- A camera gimbal hangs from this plate, and the plate hangs from four silicone balls.
- Datum: the yaw axis.
- Balls: necks for 8.5 mm holes in sheet of about 2 mm, at a radius of 36 mm, ahead, behind, left and right. Sharp edges would cut them.
- Below: a yaw motor, 23 mm across, with four M2 threads on a 16 mm circle.
- Above: a round sensor board, 20 mm across, on an insulating ring 0.8 mm thick, held by M2 screws at x = ±7.5. It must see the motor's shaft magnet through an 11 mm opening, which also passes the motor's leads and the gimbal's harness. Its cover takes M2 screws at x = ±7.6, 12.5 mm behind the axis.
- A 2.5 mm pin on the turning arm rises 19.5 mm behind the axis. It must be stopped at ±32°.
- Loads: 7.5 N hanging, centred up to 15 mm ahead of the axis; 0.04 N·m from the motor at a stop.
- 300 a year.

The four balls suggest a cross, and everything else fits its middle. It is laser-cut from 1.9 mm aluminium 5052-H32, then tumbled so that the holes do not cut the silicone.

The arms are 15 mm wide and leave 3.25 mm round each ball's hole. The front ball takes nearly half the load, since it hangs off centre, and the stress in that arm is 3.4 × 22 / (15 × 1.9² / 6) = 8.3 MPa.

The stop is an arc slot in the plate itself, 3.1 mm wide at 19.5 mm radius. Its ends meet the pin at ±32°, with a force of 40 / 19.5 = 2 N. The slot spans about 23 mm and would cut the 15 mm rear arm in two. A pad 34 mm wide, reaching 25 mm behind the axis, carries the load round its ends.

A disc of 28 mm backs the motor. The motor's screws are countersunk so that the board lies flat over them. The board's and cover's M2 threads are tapped straight into the sheet.

CAD program (build123d, mm):

```python
"""Lower damper plate. The ends of its arc slot stop the yaw arm's pin."""

import math
from build123d import *

CLEAR = {2: 2.2, 2.5: 2.7, 3: 3.2}
SINK = {2: 4.5, 2.5: 5.6, 3: 6.7}  # ISO 10642 heads
PIN_GRIP = 0.02  # dowel holes are reamed so much under size
GIMBAL_RANGE = dict(yaw=(-30, 30), roll=(-40, 40), pitch=(-130, 45))
OVERRUN = 2
STOP_D = 2.5
YAW_STOP_R = 19.5
YAW_STOP_SLOT = 3.1
YAW_STOP_PAD = (34, 25, 6)
DAMPER_R = 36
DAMPER_HOLE = 8.5
DAMPER_BALL = 15
DAMPER_PLATE_T = 1.9
DRIVE_D = 23
DRIVE_PCD = 16
DRIVE_BORE = 4
DRIVE_HOLES = [(DRIVE_PCD / 2 * math.cos(math.radians(a)), DRIVE_PCD / 2 * math.sin(math.radians(a))) for a in range(45, 360, 90)]
SENSOR_BORE = 11
BOARD_HOLES = [(0, 7.5), (0, -7.5)]
ARM_MOUNT_T = 3
LID_SCREW_Y = 7.6
YAW_LID_L = 16
DOWN = (Align.CENTER, Align.CENTER, Align.MAX)


def arc_slot(centre, radius, first, last, width):
    with BuildSketch() as sketch:
        SlotArc(Edge.make_circle(radius, Plane((*centre, 0)), min(first, last), max(first, last)), width)
    return sketch.sketch


def sunk_hole(size, depth):
    """A clearance hole for a countersunk screw, down from the current locations."""
    Cylinder(CLEAR[size] / 2, depth, align=DOWN, mode=Mode.SUBTRACT)
    Cone(1, SINK[size] / 2, SINK[size] / 2 - 1, align=DOWN, mode=Mode.SUBTRACT)


DAMPERS = [(0, -DAMPER_R), (0, DAMPER_R), (DAMPER_R, 0), (-DAMPER_R, 0)]  # about the yaw axis
GIMBAL_STOPS = {axis: (low - OVERRUN, high + OVERRUN) for axis, (low, high) in GIMBAL_RANGE.items()}


def damper_cross():
    with BuildSketch() as cross:
        for turn in (0, 90):
            SlotCenterToCenter(2 * DAMPER_R, DAMPER_BALL, rotation=turn)
        with Locations(*DAMPERS):
            Circle(DAMPER_HOLE / 2, mode=Mode.SUBTRACT)
    return cross.sketch


def lid_screws(length):
    return [(length - 3.5, s * LID_SCREW_Y) for s in (1, -1)]


def lid_inlet(length):
    """Where the harness comes through the arm into a lid."""
    return (length - 3.5, 0)


YAW_PLATE_MOUNT = Plane((0, 0, DAMPER_PLATE_T), x_dir=(0, 1, 0), z_dir=(0, 0, 1))


def mount_holes(seat, lid, pin_at=None):
    """Holes for screws into a gimbal motor's base, for its board and sensor and for the lid; in an arm also for the stop pin and the harness."""
    holes = [(SENSOR_BORE, [(0, 0)]), (2, [*BOARD_HOLES, *lid_screws(lid)])]  # M2 through
    if pin_at:
        holes += [(STOP_D - PIN_GRIP, [pin_at]), (DRIVE_BORE, [lid_inlet(lid)])]
    with Locations(seat):
        with Locations(*DRIVE_HOLES):
            sunk_hole(2, ARM_MOUNT_T + 1)
        for diameter, places in holes:
            with Locations(*places):
                Cylinder(diameter / 2, ARM_MOUNT_T + 1, align=DOWN, mode=Mode.SUBTRACT)


wide, long, corner = YAW_STOP_PAD
swing = GIMBAL_STOPS["yaw"][1] - math.degrees((YAW_STOP_SLOT - STOP_D) / 2 / YAW_STOP_R)
with BuildPart() as plate:
    with BuildSketch():
        add(damper_cross())
        Circle(DRIVE_D / 2 + 2.5)
        RectangleRounded(wide, long, corner, align=(Align.CENTER, Align.MIN))
        add(arc_slot((0, 0), YAW_STOP_R, 90 - swing, 90 + swing, YAW_STOP_SLOT), mode=Mode.SUBTRACT)
    extrude(amount=DAMPER_PLATE_T)
    mount_holes(YAW_PLATE_MOUNT, YAW_LID_L)

result = plate.part
```
